Installers tighten this part to 2.5 N m, with a size 2 cross bit or a 1.2 mm flat blade, to clamp a wire and a comb fork in a circuit breaker's terminal. Taking heights from the plate it bears on, which is 1.5 mm thick with a 5.3 mm hole, it draws up a nut with M5 x 0.8 thread that lies between -8.55 and -12.6 when open and climbs 6.9 mm, while a fixed jaw crosses below at -12.8. The fork, with a 6 mm slot, slides in on top of the plate; above it there is room 9.4 mm wide up to a ceiling at +5.6, whose 7 mm driver hole must not let the part fall out, and the yearly number is 1.2 million.

2.5 N m on an M5 thread gives about 2.5 / (0.2 x 0.005) = 2,500 N, which is 2,500 / 14.2 = 176 MPa of tension in the thread, with twisting on top. Boron steel 23MnB4, hardened to 28 HRC, carries that with a margin and is still soft enough beforehand to be cold headed and thread-rolled. Zinc plating protects it.

- **Head, 9 mm wide:** it overlaps the fork by 1.5 mm on each side of the slot and can't leave through the 7 mm hole.
- **Head, 3.7 mm high:** this leaves 1.9 mm under the ceiling, so the screw can lift to let a fork in.
- **Shank, 12 mm long:** it ends 0.8 mm above the jaw, and still holds 3.4 mm of the nut's thread when the terminal is open.
- **Recess:** a cross with a 1.3 mm slot right through it takes either tool. It is 2.4 mm deep, with 1.3 mm of head left beneath.

The model, in OpenSCAD:

```openscad
// Terminal screw.

$fn = 96;

SCREW_D = 5;
SCREW_L = 12;
HEAD_D = 9;
HEAD_H = 3.7;
CROWN_R = 2.2;
HEAD_EDGE_R = 0.3;
CROSS = [4.4, 1.3];
CROSS_CONE = [1.2, 1.9];
CROSS_DEPTH = 2.4;
eps = 0.01;

function arc(centre, r, start, end, steps = 24) =
    [for (i = [0 : steps])
        let (a = start + (end - start) * i / steps)
        centre + r * [cos(a), sin(a)]];

module body() {
    rotate_extrude()
        polygon(concat(
            [[0, -SCREW_L], [SCREW_D / 2, -SCREW_L], [SCREW_D / 2, 0]],
            arc([HEAD_D / 2 - HEAD_EDGE_R, HEAD_EDGE_R], HEAD_EDGE_R, -90, 0),
            arc([HEAD_D / 2 - CROWN_R, HEAD_H - CROWN_R], CROWN_R, 0, 90),
            [[0, HEAD_H]]
        ));
}

module drive() {
    linear_extrude(CROSS_DEPTH + eps) {
        square([CROSS[1], CROSS[0]], center = true);
        square([HEAD_D + 1, CROSS[1]], center = true);  // a slot through the cross
    }
    // the cone keeps its slope past the top of the head
    cylinder(
        h = CROSS_DEPTH + eps,
        r1 = CROSS_CONE[0],
        r2 = CROSS_CONE[1] + eps * (CROSS_CONE[1] - CROSS_CONE[0]) / CROSS_DEPTH
    );
}

difference() {
    body();
    translate([0, 0, HEAD_H - CROSS_DEPTH]) drive();
}
```
